Hot R-134a vapour leaves a small compressor through this line and goes to a tee. Directions: x runs along the compressor's side, y away from it, z up; zero is the mouth of the compressor's socket.

- Compressor's socket: opens along +y, 8 mm deep, for 6.35 mm tube.
- Tee's socket: mouth at x = 82, y = 40, z = 27, opening downwards, also 8 mm deep for 6.35 mm tube.
- Both joints are torch-brazed.
- Pressure: up to 20 bar.
- The compressor stands on rubber and shakes; the tee is held by other pipes.
- The cabinet's side is 70 mm out from the mouth. Another pipe runs along x at y = 40, z = -33.
- The inside must stay clean and dry.
- 3,000 are needed a year.

Refrigerant copper is the plain choice: it brazes into both sockets and bends cold. I use 6.35 mm tube with a 0.8 mm wall. At 20 bar the hoop stress is about 2.0 × 4.75 / (2 × 0.8) = 6 MPa, very little even for copper softened by brazing.

The tube comes straight out of the compressor, turns along its side, then turns up into the tee. That is two square bends and three legs in three directions, so whichever way the compressor moves, some leg can bend or twist instead of pulling on a joint. A direct slanting tube would be shorter and stiffer, and would not enter the sockets squarely.

Both bends have a 13 mm radius, about two diameters, which a bender makes without kinking. The straights are 35, 56 and 22 mm. The shortest still leaves 14 mm outside its socket.

The model, in CadQuery:

```python
"""Discharge line, in the cabinet's coordinates: the mouth of the compressor's socket is at DISCHARGE, and x and y run opposite to the brief's."""

import math

import cadquery as cq

LINE, SOCKET, TEE = 6.35, 8, 13
RUN_Y = -152
DISCHARGE = cq.Vector(330, -112, 90)  # mouth of the compressor
HOT_TEE = cq.Vector(248, RUN_Y, 130)
CORNERS = [
    DISCHARGE + cq.Vector(0, SOCKET, 0),
    cq.Vector(DISCHARGE.x, RUN_Y, DISCHARGE.z),
    cq.Vector(HOT_TEE.x, RUN_Y, DISCHARGE.z),
    HOT_TEE - cq.Vector(0, 0, TEE - SOCKET),
]
LINE_WALL, LINE_R = 0.8, 13


def tube(corners, d, wall, r):
    """Tube along a polyline whose right-angled corners are bent to radius r."""
    edges = []
    start = corners[0]
    for before, corner, after in zip(corners, corners[1:], corners[2:]):
        a = (before - corner).normalized()
        b = (after - corner).normalized()
        bend_start, bend_end = corner + a * r, corner + b * r
        bend_mid = corner + (a + b) * (r * (1 - math.sqrt(0.5)))
        edges.append(cq.Edge.makeLine(start, bend_start))
        edges.append(cq.Edge.makeThreePointArc(bend_start, bend_mid, bend_end))
        start = bend_end
    edges.append(cq.Edge.makeLine(start, corners[-1]))
    path = cq.Wire.assembleEdges(edges)

    return (
        cq.Workplane(cq.Plane(origin=corners[0], normal=corners[1] - corners[0]))
        .circle(d / 2)
        .circle(d / 2 - wall)
        .sweep(path)
    )


result = tube(CORNERS, LINE, LINE_WALL, LINE_R)
```
